A robot's claw closes two jaws at once through two links, and needs the piece that turns those links from one servo, two a year. The servo's disc is 20.5 mm across, with eight evenly spaced M2 threads on a 16 mm circle that accept only 2 mm of screw; the links turn on 4 mm shoulder screws with 5.5 mm of M3 thread, which must seat 7.5 mm above the disc's face and 23 mm from its axis, on opposite sides. In use the servo is limited to 0.9 N m, though it can stall at 4.1 N m.

Two pins opposite each other mean a double-ended arm: a 24 mm round hub over the disc and a 10 mm wide bar through it, all 7.5 mm thick.

At stall each pin takes 4.1 / 2 / 0.023 = 89 N across the arm. At the hub's edge, 11 mm from the pin, that bends a 10 x 7.5 mm section with 980 / 125 = 8 MPa. When the pads meet, each 39 mm link stands only 26 degrees off the arm, and so also loads it lengthwise with 89 / tan 26° = 182 N. The link's middle runs 6.75 mm above the arm's, so this adds 182 / 75 = 2.4 MPa and, in bending, 182 x 6.75 / 94 = 13 MPa. Together that is 23 MPa at stall, and the normal limit gives 5 MPa. Solid printed PETG, with some 40 MPa along its layers, carries that, and it needs no tool for two pieces a year. It is printed flat on the disc's face, so the layers run the length of the arm, and both bendings stress it along them.

PETG threads would wear, so the pins screw into brass inserts with 3 mm of wall round them. The M2 heads sink 3.5 mm and leave 4 mm beneath. A 6 mm screw then enters the disc by exactly 2 mm, and the links pass over the heads.

The part in CadQuery (millimetres):

```python
"""Claw crank. z = 0 lies on the front of the servo's case, 2 mm below the disc's face; the pins stand toward +z."""

import cadquery as cq

CLEAR = {2: 2.4, 2.5: 2.9, 3: 3.4, 4: 4.5, 5: 5.5}
CLAW = {"case": 17, "face": 19, "circle": 16}
CRANK_R = 23
CRANK_TOP = 9.5

CRANK_BASE = CLAW["face"] - CLAW["case"]

base = cq.Workplane("XY", origin=(0, 0, CRANK_BASE))
crank = (
    base.circle(12)
    .extrude(CRANK_TOP - CRANK_BASE)
    .union(base.slot2D(2 * CRANK_R + 10, 10).extrude(CRANK_TOP - CRANK_BASE))
    .faces(">Z")
    .workplane(origin=(0, 0, CRANK_TOP))
    .polarArray(CLAW["circle"] / 2, 45, 360, 4)
    .cboreHole(CLEAR[2], 4.4, 3.5)
    .faces(">Z")
    .workplane(origin=(0, 0, CRANK_TOP))
    .pushPoints([(-CRANK_R, 0), (CRANK_R, 0)])
    .hole(4)  # for brass inserts
)

result = crank
```
